A drone's video antenna stands at its tail, where crashes hit it first. This part holds the antenna's socket and should save it. Positions are in mm from the aircraft's centre and the floor's underside; 5,000 are needed a year.

- Two posts stand at x = ±9.5, y = -86.5. They are free from z = 9.5, where another mount ends, to the roof at 27.5. Their top 5.5 mm is 5.5 across; from z = 21.5 down they are waisted to 4.5.
- The socket has a 6.35 thread and a hexagonal flange 8 across flats and 2 thick. It points rearward and 12.5 degrees up, with its nut's face at y = -94.6, z = 22.4. It must not turn when the nut is tightened.
- The antenna is 90 long and weighs 8 g.
- Two battery leads, 3.8 thick and 5.8 apart, rise between the posts at y = -86.8.
- Above z = 27.5 the roof leaves a slot at least 11.6 wide, open to the rear.

A rigid bracket would pass a blow on the 90 mm antenna straight to the socket. The mount is moulded in TPU, which bends and springs back.

Two sleeves with 5.6 mm bores slide over the posts. They fit closely only on the posts' top 5.5 mm; round the waists there is a gap of 0.55 mm. They are 18 mm long and fill the height between the lower mount and the roof, so no screw is needed. Webs run back from them to a tab 2.4 mm thick, which leans 12.5 degrees to aim the socket. The tab is 11.4 mm wide and rises through the roof's slot.

On the tab's forward side a hexagonal pocket keys the flange against turning. The thread's hole is 6.6 mm wide but 7.2 mm high, because the mould opens straight to the rear while the socket leans. Between the webs there is just under 10 mm for 9.6 mm of battery leads, which keeps them in place. Outside, the webs and tab have 1 degree of draft, and a slide forms both bores.

CAD program (CadQuery, mm):

```python
"""Antenna mount."""

import math
import cadquery as cq

PLATE_T = 2.5
ARM_T = 5
CLAMP_T = 2
BODY_H = 25
ARM_TOP = PLATE_T + ARM_T
CLAMP_TOP = ARM_TOP + CLAMP_T
ROOF = PLATE_T + BODY_H
TAIL_POST = (9.5, -86.5)
SLEEVE_BORE, SLEEVE_D, SLEEVE_WAIST = 5.6, 8.6, 7.2
TAB_W, TAB_T, TAB_LEAN, TAB_Z = 11.4, 2.4, 12.5, (12.8, 30.2)
SMA_AT = (-94.6, 22.4)
SMA_SLOT = (6.6, 7.2)
SMA_HEX, SMA_FLANGE, SMA_BOSS_Z = 8, 2, (15.8, 27.4)       # its flange is keyed in a pocket ahead of the tab
WEB_X = 4.7
DRAFT = 1


def tab_y(z, depth=0):
    """Where the tab's outer face, or a face that deep in it, lies at a height."""
    return SMA_AT[0] + (z - SMA_AT[1]) * math.tan(math.radians(TAB_LEAN)) + depth / math.cos(math.radians(TAB_LEAN))


def drafted(x, z0, z1, y0, y1, slope):
    """A block of half width x between two heights at y0, which narrows by slope toward y1."""
    d = slope * abs(y1 - y0)
    return (
        cq.Workplane("XZ", origin=(0, y0, (z0 + z1) / 2))
        .rect(2 * x, z1 - z0)
        .workplane(offset=y0 - y1)
        .rect(2 * (x - d), z1 - z0 - 2 * d)
        .loft()
    )


def behind_tab(depth):
    """All that lies behind the tab's outer face, or behind a face that deep in it."""
    return (
        cq.Workplane("YZ", origin=(-20, 0, 0))
        .polyline([(tab_y(0, depth), 0), (tab_y(40, depth), 40), (-120, 40), (-120, 0)])
        .close()
        .extrude(40)
    )


def mount_room():
    """The room between the webs, where the battery leads rise and the socket's flange lies."""
    slope = math.tan(math.radians(3))
    return drafted(WEB_X + 0.6, 2, 36, TAIL_POST[1] + 6, -100, slope).cut(behind_tab(TAB_T))


def flange_pocket():
    """The boss ahead of the tab, with the hexagon for the socket's flange; it is drawn out in height by the flange's lean."""
    lean = math.sin(math.radians(TAB_LEAN))
    corner, middle, stretch = SMA_HEX / math.sqrt(3), SMA_AT[1] - (TAB_T + SMA_FLANGE / 2) * lean, SMA_FLANGE / 2 * lean
    tip, side = corner + stretch, corner / 2 + stretch
    return (
        cq.Workplane("XZ", origin=(0, TAIL_POST[1], 0))
        .moveTo(0, sum(SMA_BOSS_Z) / 2)
        .rect(TAB_W, SMA_BOSS_Z[1] - SMA_BOSS_Z[0])
        .polyline([
            (0, middle + tip),
            (SMA_HEX / 2, middle + side),
            (SMA_HEX / 2, middle - side),
            (0, middle - tip),
            (-SMA_HEX / 2, middle - side),
            (-SMA_HEX / 2, middle + side),
        ])
        .close()
        .extrude(15)
        .intersect(mount_room().intersect(behind_tab(TAB_T + SMA_FLANGE)))
    )


x, y = TAIL_POST
r, waist, slope = SLEEVE_D / 2, SLEEVE_WAIST / 2, math.tan(math.radians(DRAFT))

sleeve = (
    cq.Workplane("XZ")
    .polyline([(0, CLAMP_TOP), (r + 0.2, CLAMP_TOP), (r + 0.2, 11.5), (waist, 15), (waist, 20), (r, 21.5), (r, ROOF), (0, ROOF)])
    .close()
    .revolve(360, (0, 0), (0, 1))
)
bores = cq.Workplane("XY").pushPoints([(-x, y), (x, y)]).circle(SLEEVE_BORE / 2).extrude(40)
slot = (
    cq.Workplane("XZ", origin=(0, y, SMA_AT[1] - TAB_T / 2 * math.sin(math.radians(TAB_LEAN))))
    .slot2D(SMA_SLOT[1], SMA_SLOT[0], 90)
    .extrude(15)
)
tab = (
    drafted(TAB_W / 2, TAB_Z[0] + 0.1, TAB_Z[1], y - 3, -100, slope)
    .cut(behind_tab(0))
    .intersect(behind_tab(TAB_T + 0.5))
)

mount = (
    drafted(TAB_W / 2 + 1.2, TAB_Z[0], ROOF - 0.1, y, tab_y(ROOF) - 0.4, slope)
    .cut(behind_tab(0.5))
    .union(tab)
    .cut(mount_room())
    .union(flange_pocket())
    .union(sleeve.translate((-x, y, 0)))
    .union(sleeve.translate((x, y, 0)))
    .cut(bores)
    .cut(slot)
)

result = mount
```
